- Drives one rubber track of a mower: 4 km/h at 111 rpm.
- Track: round steel inserts, 20 across, every 60 mm measured along its cords. The cords run 6 outside the inserts' centres.
- Between inserts, pockets reach 9 outward from the line of those centres. Guide horns leave 18 of width.
- Datum: the shaft's axis. A steel hub with a 40 mm seat carries the part, permanently joined.
- Peak torque is 80 N m, both ways. As few as two teeth may be in mesh.
- Sand, mud and grass get between track and teeth.
- 600 a year; it is a wear part.

At 4 km/h and 111 rpm the track moves 600 mm a turn, so ten 60 mm pitches: ten teeth. The cords then run at 600 / 2π = 95.5 radius and the insert centres at 89.5.

The gullets have a 10 mm radius to match the inserts, and their flanks open outward so that inserts and mud can leave. The tips end at 97.5, 1 short of the pockets' floor. A 12 mm plate leaves 3 a side between the horns.

If one tooth takes everything, it sees 80 / 0.0895 = 894 N, only a few MPa in shear. Wear matters more, so I use S355. All features are flat outlines, so one laser cut makes them, including the 40.2 bore. Five 32 mm holes, under every second tooth, save 0.4 kg.

The model, in CadQuery:

```python
"""Sprocket."""

from math import acos, cos, degrees, pi, radians, sin
import cadquery as cq

TRACK_PITCH = 60
CORD = 6  # steel cords, from the inner face
CORE_D = 20
CORE_DEPTH = 9
TEETH = 10
SPROCKET_T = 12
SPROCKET_R = TEETH * TRACK_PITCH / (2 * pi) - CORD
HUB_SEAT = 40


def polar(r, angle):
    return r * cos(radians(angle)), r * sin(radians(angle))


gullet, tip = CORE_D / 2, SPROCKET_R + CORE_DEPTH - 1

# Each gullet is a round root whose straight flanks run out tangent to a larger circle, 24 further out
flank = degrees(acos(-13 / 24))
root_x, root_y = polar(gullet, flank)
end_x, end_y = polar(gullet + 13, flank)
gap = (
    cq.Workplane("XY", origin=(SPROCKET_R, 0, 0))
    .moveTo(24 + end_x, end_y)
    .lineTo(root_x, root_y)
    .threePointArc((-gullet, 0), (root_x, -root_y))
    .lineTo(24 + end_x, -end_y)
    .close()
    .extrude(SPROCKET_T)
)

sprocket = (
    cq.Workplane("XY")
    .circle(tip)
    .circle(HUB_SEAT / 2 + 0.1)
    .polarArray(49, 180 / TEETH, 360, TEETH // 2)
    .circle(16)
    .extrude(SPROCKET_T)
)
for i in range(TEETH):
    sprocket = sprocket.cut(gap.rotate((0, 0, 0), (0, 0, 1), i * 360 / TEETH))

result = sprocket
```
